- Covers the opening through which a fitter reaches the screws of a welding robot's shoulder joint.
- Opening: 136 mm across, in a flat machined face on the cast arm. Six M4 threads, 8 mm deep, lie on a 147 mm circle about the same centre, the first on the arm's cross axis.
- A rubber gasket, 0.8 mm thick when squeezed, lies on the face.
- Room: the casting rises round the face at a diameter of 162 mm.
- No working load, only knocks and the gasket's pressure. It moves with the arm, so light is better.
- Must keep out spatter and grinding dust, and come off for service with one key.
- 400 a year.

With no load to carry, this can be a flat disc. It is laser-cut from 2 mm 5052-H32 sheet, tumbled and painted. A cast or pressed cover would need a tool and do nothing more.

The disc is 158 mm across, which leaves 2 mm all round to the casting. It overlaps the opening by 11 mm, and the screw circle runs along the middle of that band. The gasket thus keeps 3.25 mm of unbroken rubber on either side of each 4.5 mm hole.

Six screws stand about 77 mm apart along the circle. An M4 × 8 button screw passes 2 mm of sheet and 0.8 mm of gasket and holds in 5.2 mm of thread, short of the hole's end. Its low head stays within the disc's edge.

The part in FreeCAD (millimetres):

```python
"""Shoulder cover."""

import math
import FreeCAD as App
import Part
from FreeCAD import Vector

CLEAR = {2: 2.4, 3: 3.4, 4: 4.5, 5: 5.5, 6: 6.6, 8: 9, 10: 11, 12: 13.5, 16: 18}  # ISO 273 medium
LOW_HUB = {"pad": 79, "pcd": 147}
COVER_T = 2


def polar(r, angle):
    return r * math.cos(math.radians(angle)), r * math.sin(math.radians(angle))


def ring(pcd, count, start=None):
    """Evenly spaced places on a circle; without a start they straddle the x axis."""
    return [polar(pcd / 2, (180 / count if start is None else start) + 360 * k / count) for k in range(count)]


thickness = COVER_T
spots = ring(LOW_HUB["pcd"], 6, 0)
d = CLEAR[4]

plate = Part.makeCylinder(LOW_HUB["pad"], thickness)
holes = [Part.makeCylinder(d / 2, thickness + 2, Vector(x, y, -1)) for x, y in spots]

result = plate.cut(holes)
Part.show(result)
```
